Two sliding steel sections prop a table leaf, and a sprung button locks them together. Design the button. Datum: the floor of its housing.

- The housing is a round bore, 16 mm wide and 10.5 mm deep, in the inner section.
- The outer section's wall lies from 11 to 12.5 mm above the floor and has a 14.5 mm hole.
- Locked, the button must fill that hole and stand slightly proud, where a fingertip can find it, but must not come out.
- Pressed, it must drop below the wall, so that the sections slide.
- A coil spring, 10 mm outside and 17 mm long when free, pushes it out from the floor. It can be squeezed to 5 mm.
- Load when locked: about 410 N sideways.
- 2,000 a year.

A stepped round part with a bore is lathe work, so the button is turned from free-cutting steel bar and given a grey coat.

The body is 15.6 mm across and slides in the housing. The nose is 14 mm and enters the hole. The step between them meets the inside of the wall and keeps the button in, with the nose 0.5 mm proud. A chamfer on the nose helps it find the hole.

The button is 10.5 mm long. Pressed to the floor it moves 2.5 mm, and its face ends 0.5 mm below the wall. The 11 mm bore for the spring is 7.5 mm deep, which leaves the spring 7.5 mm even then, well above its solid length.

That bore stops 3 mm short of the face, so the button is solid where the two sections try to shear it. On the wall's edge, 410 N over 14 x 1.5 mm is only 20 MPa.

CAD program (OpenSCAD, mm):

```openscad
// Catch button.

$fn = 96;

STAY_WALL = 1.5;
SLEEVE_T = 16;
BAR_T = 12;
CATCH_D = 14;
CATCH_PROUD = 0.5;
BUTTON_D = 15.6;
BUTTON_BORE = 11;
BUTTON_FACE = 3;
CATCH_STROKE = 2.5;
COIL_L = (BAR_T + SLEEVE_T) / 2 - STAY_WALL + CATCH_PROUD - BUTTON_FACE;
BUTTON_L = COIL_L + BUTTON_FACE - CATCH_STROKE;

module button() {
    shoulder = BUTTON_L - STAY_WALL - CATCH_PROUD;

    rotate_extrude()
        polygon([
            [BUTTON_BORE / 2, 0],
            [BUTTON_D / 2, 0],
            [BUTTON_D / 2, shoulder],
            [CATCH_D / 2, shoulder],
            [CATCH_D / 2, BUTTON_L - CATCH_PROUD],
            [CATCH_D / 2 - CATCH_PROUD, BUTTON_L],
            [0, BUTTON_L],
            [0, BUTTON_L - BUTTON_FACE],
            [BUTTON_BORE / 2, BUTTON_L - BUTTON_FACE]
        ]);
}

button();
```
